Hollow motor shaft for a robot joint: 3,030 rpm, 1.25 N m from the motor, 1.3 N m from the brake. Stations run rearward from the front end.

- 0: wave generator, 30 mm pilot, six M2.5 on a 25 mm circle
- 7.7 to 11.7: lip seal on 30 mm
- 14 to 21 and 47 to 54: bearings of 30 mm bore; the rear one locates the shaft, with a 1.5 mm snap ring (groove 29.2 mm) behind it
- 27 to 41: bonded rotor, 40 mm bore, then a clamp ring, M36 × 1, 3 mm thick
- 65 to 67.5: brake disc, 27.5 mm square bore
- 69.5 to 74.5: encoder hub, 27 mm bore, set screw at 72.2
- 75: another part begins

A slowly turning tube, 18.4 mm across and 18 mm under its seal, runs through the middle. At the rear, an 18 × 24 × 3 seal between the two keeps grease in. Make 1,200 a year.

Torque hardly loads this shaft: 1.3 N m gives about 0.3 MPa at the snap ring's groove. Seats, threads and a running seal decide it. It is turned from 42CrMo4, which hardens for the seal's track and holds ground journals.

The bore is 20 mm, 0.8 mm clear of the tube all round. The front wall is then 5 mm thick and just holds the M2.5 threads, with about 1.2 mm on either side.

Diameters step up to the rotor from both ends, so everything slides on. A 44 mm collar stops the rotor. Its seat is 12 mm long for a 14 mm rotor, so the clamp ring meets the rotor and not the seat's end. The 33 mm shoulders stop the bearings.

Four flats, 27.5 mm apart, drive the brake disc. The encoder seat is thinner than the flats, so they leave it round. Its own flat lies 13 mm from the axis, over the seal's 24 mm seat; the 1.0 mm left there is the thinnest wall.

The part in build123d (millimetres):

```python
"""Motor shaft, with its front end at z = 0 and its rear toward +z.

Names that end in _X are stations in the joint, 45 less than those counted from the front end.
"""

import math
from build123d import *

FIT = 0.02  # clearance of a spigot, off the shaft
PRESS = 0.02  # interference of a press fit: twice the tolerance of a ground or reamed seat
BOND = 0.05  # room for adhesive in a round seat
LEAD_IN = 0.5
EDGE = 0.3
PITCH = {2: 0.4, 2.5: 0.45, 3: 0.5, 4: 0.7}
DRILL_POINT = 118
TRACK_D = 18  # of the tube, under the rear seal's lip
CAM_PCD = 25
CAM_SCREWS = 6
CAM_TAP = (5.5, 7)
STATOR_X = -16
STACK = 10
ROTOR_BORE = 40
ROTOR_L = 14
ROTOR_X = STATOR_X - (ROTOR_L - STACK) / 2
BEARING = (30, 42, 7)  # thin section 6806-2RZ C3: bore, outside, width
FRONT_BEARING_X = -31
REAR_BEARING_X = 2
SHAFT_X = -45
SHAFT_END_X = 29.5
SHAFT_BORE = 20
ABUTMENT_D = 33
COLLAR = (44, 2)
ROTOR_SEAT_L = 12
CLAMP_THREAD = (36, 1)
RELIEF = (34.4, 2)
CLAMP_RING = (46, 3)
SNAP_RING = (29.2, 33.8, 1.5, 4)  # SW 30 to DIN 9927, behind the rear bearing; it has no lugs, and turns inside the brake: bore, outside, thickness, gap
SNAP_GROOVE = (1.6, 0.05, 2.1)  # width, the ring's end play, land behind it
TAIL_D = 29.5
FLATS_AF = 27.5
FLATS_X = 19
HUB_SEAT_D = 27  # for the motor encoder
HUB_FLAT = 13  # for its set screw, from the axis
HUB_ROOM = 0.5  # between that hub and its shoulder, for setting the reader's gap
TUBE_SEAL = (TRACK_D, 24, 3)
SEAL_ROOM = 0.3
REAR_FACE_X = REAR_BEARING_X + BEARING[2]
MOTOR_HUB_X = 24.5
SET_ANGLE = 90


def polar(radius, angle):
    return radius * math.cos(math.radians(angle)), radius * math.sin(math.radians(angle))


def bolt_circle(pcd, count, clock=0):
    return [polar(pcd / 2, clock + k * 360 / count) for k in range(count)]


def broken(corners):
    """Corners (diameter, z) or (diameter, z, chamfer) as plain points (diameter, z)."""
    points = []
    for before, corner, after in zip(corners[-1:] + corners[:-1], corners, corners[1:] + corners[:1]):
        if len(corner) == 2:
            points.append(corner)
            continue
        for other in (before, after):
            share = corner[2] / math.hypot((other[0] - corner[0]) / 2, other[1] - corner[1])
            points.append((corner[0] + (other[0] - corner[0]) * share, corner[1] + (other[1] - corner[1]) * share))
    return points


def section(corners):
    """Half section of a turned piece, to revolve about z."""
    return Face(Wire.make_polygon([(d / 2, 0, z) for d, z in broken(corners)]))


def tap_drill(size):
    return size - PITCH[size]


def blind_hole(size, depth, drill, drill_depth, angle=DRILL_POINT):
    """A tapped or reamed hole from z = 0 downward, ending in its drill's point."""
    point = drill / 2 / math.tan(math.radians(angle / 2))
    corners = [(0, 0), (size, 0), (size, -depth), (drill, -depth), (drill, -drill_depth), (0, -drill_depth - point)]
    return Solid.revolve(section(corners), 360, Axis.Z)


def tapped_hole(size, depths, angle=DRILL_POINT):
    return blind_hole(size, depths[0], tap_drill(size), depths[1], angle)


FRONT_JOURNAL_Z = (FRONT_BEARING_X - SHAFT_X, FRONT_BEARING_X + BEARING[2] - SHAFT_X)
ROTOR_Z = ROTOR_X - SHAFT_X
RELIEF_Z = ROTOR_Z + ROTOR_SEAT_L
THREAD_Z = (RELIEF_Z + RELIEF[1], ROTOR_Z + ROTOR_L + CLAMP_RING[1] + LEAD_IN)
REAR_JOURNAL_Z = (REAR_BEARING_X - SHAFT_X, REAR_FACE_X - SHAFT_X)
SNAP_FLANK_Z = REAR_JOURNAL_Z[1] + SNAP_RING[2] + SNAP_GROOVE[1]
SNAP_GROOVE_Z = (SNAP_FLANK_Z - SNAP_GROOVE[0], SNAP_FLANK_Z)
SNAP_LAND_Z = SNAP_FLANK_Z + SNAP_GROOVE[2]
HUB_SHOULDER_Z = MOTOR_HUB_X - HUB_ROOM - SHAFT_X
SHAFT_L = SHAFT_END_X - SHAFT_X
SEAL_SEAT_Z = SHAFT_L - TUBE_SEAL[2] - SEAL_ROOM
ROTOR_SEAT_D = ROTOR_BORE - BOND
NOSE_D = BEARING[0] - FIT  # pilot of the wave generator, and track of the seal
JOURNAL_D = BEARING[0] + PRESS / 2  # k5: it takes about 0.01 of the C3 play of 0.013 to 0.028; the wave spring keeps both rings on their shoulders
SHAFT_SECTION = [
    (SHAFT_BORE, 0, EDGE), (NOSE_D, 0, LEAD_IN), (NOSE_D, FRONT_JOURNAL_Z[0] - 1), (JOURNAL_D, FRONT_JOURNAL_Z[0]),
    (JOURNAL_D, FRONT_JOURNAL_Z[1]), (ABUTMENT_D, FRONT_JOURNAL_Z[1]),
    (ABUTMENT_D, ROTOR_Z - COLLAR[1]), (COLLAR[0], ROTOR_Z - COLLAR[1], EDGE), (COLLAR[0], ROTOR_Z, EDGE),
    (ROTOR_SEAT_D, ROTOR_Z), (ROTOR_SEAT_D, RELIEF_Z, LEAD_IN), (RELIEF[0], RELIEF_Z), (RELIEF[0], THREAD_Z[0]),
    (CLAMP_THREAD[0], THREAD_Z[0]), (CLAMP_THREAD[0], THREAD_Z[1], 0.7), (ABUTMENT_D, THREAD_Z[1]), (ABUTMENT_D, REAR_JOURNAL_Z[0]),
    (JOURNAL_D, REAR_JOURNAL_Z[0]), (JOURNAL_D, SNAP_GROOVE_Z[0]), (SNAP_RING[0], SNAP_GROOVE_Z[0]), (SNAP_RING[0], SNAP_FLANK_Z),
    (JOURNAL_D, SNAP_FLANK_Z), (JOURNAL_D, SNAP_LAND_Z), (TAIL_D, SNAP_LAND_Z + 1),
    (TAIL_D, HUB_SHOULDER_Z, EDGE), (HUB_SEAT_D - FIT, HUB_SHOULDER_Z), (HUB_SEAT_D - FIT, SHAFT_L, EDGE),
    (TUBE_SEAL[1], SHAFT_L, EDGE), (TUBE_SEAL[1], SEAL_SEAT_Z), (SHAFT_BORE, SEAL_SEAT_Z),
]

with BuildPart() as shaft:
    revolve(section(SHAFT_SECTION), Axis.Z)
    with Locations((0, 0, FLATS_X - SHAFT_X)):  # four flats drive the brake disc
        with PolarLocations(FLATS_AF / 2, 4):
            Box(TAIL_D, TAIL_D, SHAFT_L, align=(Align.MIN, Align.CENTER, Align.MIN), mode=Mode.SUBTRACT)
    with Locations(Rot(0, 0, SET_ANGLE) * Pos(HUB_FLAT, 0, HUB_SHOULDER_Z)):
        Box(TAIL_D, TAIL_D, SHAFT_L, align=(Align.MIN, Align.CENTER, Align.MIN), mode=Mode.SUBTRACT)
    with Locations(*[Pos(*at) * Rot(180, 0, 0) for at in bolt_circle(CAM_PCD, CAM_SCREWS)]):
        add(tapped_hole(2.5, CAM_TAP), mode=Mode.SUBTRACT)

result = shaft.part
```
